This is the fixed iron of a 4 kW, four-pole, three-phase induction motor that runs in oil; 1,500 are needed a year.

- It sits in a 180 mm casing bore and must hold there against 58 N m at a start.
- A 6 mm pin stands 2.5 mm into that bore, 8 mm from the core's rear end, and must stop the core from turning.
- The rotor inside is 109.3 mm across and 140 mm long, with 28 bars. The gap is 0.35 mm a side.
- The winding has three slots for each pole and phase. Its coils are drawn in through the slot mouths from the bore.
- Each slot needs at least 105 mm² for wire and insulation.
- The field alternates at 50 Hz.

The alternating field calls for thin insulated sheets, so the core is a 140 mm stack of stamped M400-50A. Four poles, three phases and three slots for each give 36 slots.

The teeth are parallel, 4.4 mm wide. At the bore the slot pitch is 9.6 mm, so they carry 2.2 times the gap's field. The slots end at a radius of 75 mm and leave 15 mm of back iron, which carries about 1.8 times the gap's field; the teeth saturate first. Each slot has about 120 mm², and its 3 mm mouth lets the wires in while keeping most of the gap's surface iron.

Six notches in the back take the welds that hold the stack, below the ground outside. That outside is 180.1 mm, 0.1 mm tight in the casing. A keyway 6.5 mm wide and 3 mm deep clears the pin. Notches and keyway all lie behind teeth, where the back iron is deepest.

The part in CadQuery (millimetres):

```python
"""Stator core."""

import math
import cadquery as cq

keyway_fillet = 0.5
stator_d = 180
stator_bore = 110
stack_length = 140
stator_press = 0.1
slot_count, tooth_width, slot_mouth, slot_start, slot_centre = 36, 4.4, 3, 56.3, 71
weld_count, weld_notch_d = 6, 6
stator_pin_angle = 275
stator_keyway_width, stator_keyway_depth = 6.5, 3  # punched in the back, behind a tooth


def tan(degrees):
    return math.tan(math.radians(degrees))


def polar(radius, degrees):
    return cq.Vector(radius * math.cos(math.radians(degrees)), radius * math.sin(math.radians(degrees)))


def slot_half_width(inset, x):
    lean = 180 / slot_count
    return x * tan(lean) - (tooth_width / 2 + inset) / math.cos(math.radians(lean))


def slot_shape(inset, start):
    """A stator slot along +x from start outward, less inset all round; the teeth between are parallel."""
    lean, half = 180 / slot_count, slot_half_width(inset, start)
    radius = slot_centre * math.sin(math.radians(lean)) - tooth_width / 2 - inset
    centre = cq.Vector(slot_centre, 0)
    corners = [centre + polar(radius, 90 + lean), cq.Vector(start, half), cq.Vector(start, -half), centre + polar(radius, -90 - lean)]
    return (
        cq.Workplane("XY", origin=(0, 0, -stack_length / 2))
        .polyline([p.toTuple()[:2] for p in corners])
        .threePointArc((slot_centre + radius, 0), corners[0].toTuple()[:2])
        .close()
        .extrude(stack_length)
    )


def stator_stack(d):
    """Half-closed slots; in the back, notches in which the stack is welded and a keyway for the casing's pin."""
    base = cq.Workplane("XY", origin=(0, 0, -stack_length / 2))
    slot = slot_shape(0, slot_start).union(
        cq.Workplane("XY").box(4, slot_mouth, stack_length).translate((slot_start, 0, 0))
    )
    slots = (
        cq.Workplane("XY")
        .polarArray(0, 0, 360, slot_count)
        .eachpoint(lambda loc: slot.val().moved(loc))
    )
    weld_notches = (
        base.polarArray(stator_d / 2 + 1, 180 / slot_count, 360, weld_count)
        .circle(weld_notch_d / 2)
        .extrude(stack_length)
    )
    keyway = (
        cq.Workplane("XY")
        .box(2 * stator_keyway_depth, stator_keyway_width, stack_length)
        .edges("|Z")
        .fillet(keyway_fillet)
        .translate((stator_d / 2, 0, 0))
        .rotate((0, 0, 0), (0, 0, 1), stator_pin_angle)
    )
    return (
        base.circle(d / 2)
        .circle(stator_bore / 2)
        .extrude(stack_length)
        .cut(slots)
        .cut(weld_notches)
        .cut(keyway)
    )


result = stator_stack(stator_d + stator_press)
```
